Two of these arms carry a robot's lid, 250 mm deep, and stop it when it is open. Datum: the hinge axis with the lid shut, y toward the lid's free edge, z up.

- The hinge pin is 3 mm, between two blocks 2.6 mm apart.
- In the lid the arm lies in a groove 2.2 mm wide, from y = 27 to 178.5, between z = -6.2 and 4. A key across the groove at y = 150, 2.8 wide and 2.4 high, must hold it lengthwise.
- The lid opens 100 degrees. There the arm lands on a fixed face that runs from (20.5, -12) to (27.5, -19), reached through a slot 3.1 mm wide at its top, in a floor at z = -11. The slot runs on through the wall ahead of the hinge, at y = -10 to -14, where it is open below z = -2.
- Load: a hand pushes the open lid's edge with 20 N, shared by two arms.
- Indoors, opened daily.
- 20,000 a year.

The slot between the hinge blocks allows only about 2 mm of thickness, and the arm is a long lever, so it is steel. A flat outline at 20,000 a year suits a blanking die: S355 strip, 2 mm thick, tumbled to take off the burr and zinc-plated.

In the lid the arm is 10.2 mm deep. Where it leaves the groove, 10 N acts 220 mm away, which gives 2,200 / (2 x 10.2² / 6) = 63 MPa, far below yield. A notch 3 mm wide and 3 deep drops over the key.

Ahead of the pin a tail runs down and forward. Its inner edge is the stop face turned back by 100 degrees, so it lands flat rather than on a corner. The tail tapers from about 9 mm to 4. The 3.1 mm hole and the notch are both wider than the sheet is thick, so their punches last.

CAD program (CadQuery, mm):

```python
"""Hinge arm, drawn flat: x and y here are the brief's y and z."""

import math
import cadquery as cq


def toward(start, length, angle):
    return start[0] + length * math.cos(math.radians(angle)), start[1] + length * math.sin(math.radians(angle))


THIN = 2.5
DECK_Z = 167
HINGE_Z = 160.5
HINGE_D = 3
ARM_T, ARM_L, ARM_NOTCH = 2, 178, 150  # the lid's steel arms: thickness, length and notch behind the axis
LID_OPEN, LID_STOP = 100, [(20.5, -12), (27.5, -19)]  # the face on which an arm's tail lands, from the axis
LINER_Z = 151.8


def arm_outline():
    """From the hinge's axis, with the lid shut; the tail's inner edge lies on the stop when it is open."""
    top, bottom, tip = DECK_Z - THIN - HINGE_Z, LINER_Z + THIN - HINGE_Z, LID_STOP[1]
    c, s = math.cos(math.radians(-LID_OPEN)), math.sin(math.radians(-LID_OPEN))
    tail = [
        (round(x * c - y * s, 2), round(x * s + y * c, 2), radius)
        for (x, y), radius in ((toward(tip, 4, 225), 1), (tip, 1), (toward(tip, 25, 135), 4))
    ]
    notch = [
        (ARM_NOTCH - 1.5, bottom, 0.6),
        (ARM_NOTCH - 1.5, bottom + 3, 0.8),
        (ARM_NOTCH + 1.5, bottom + 3, 0.8),
        (ARM_NOTCH + 1.5, bottom, 0.6),
    ]
    return [(-6, top, 1), (-10, -3, 8), *tail, (24, bottom, 10), *notch, (ARM_L, bottom, 2), (ARM_L, top, 2)]


def make_hinge_arm():
    corners = arm_outline()
    arm = (
        cq.Workplane("XY")
        .polyline([(x, y) for x, y, _ in corners])
        .close()
        .moveTo(0, 0)
        .circle((HINGE_D + 0.1) / 2)
        .extrude(ARM_T)
    )
    for x, y, radius in corners:
        arm = arm.edges(cq.selectors.NearestToPointSelector((x, y, ARM_T / 2))).fillet(radius)
    return arm


result = make_hinge_arm()
```
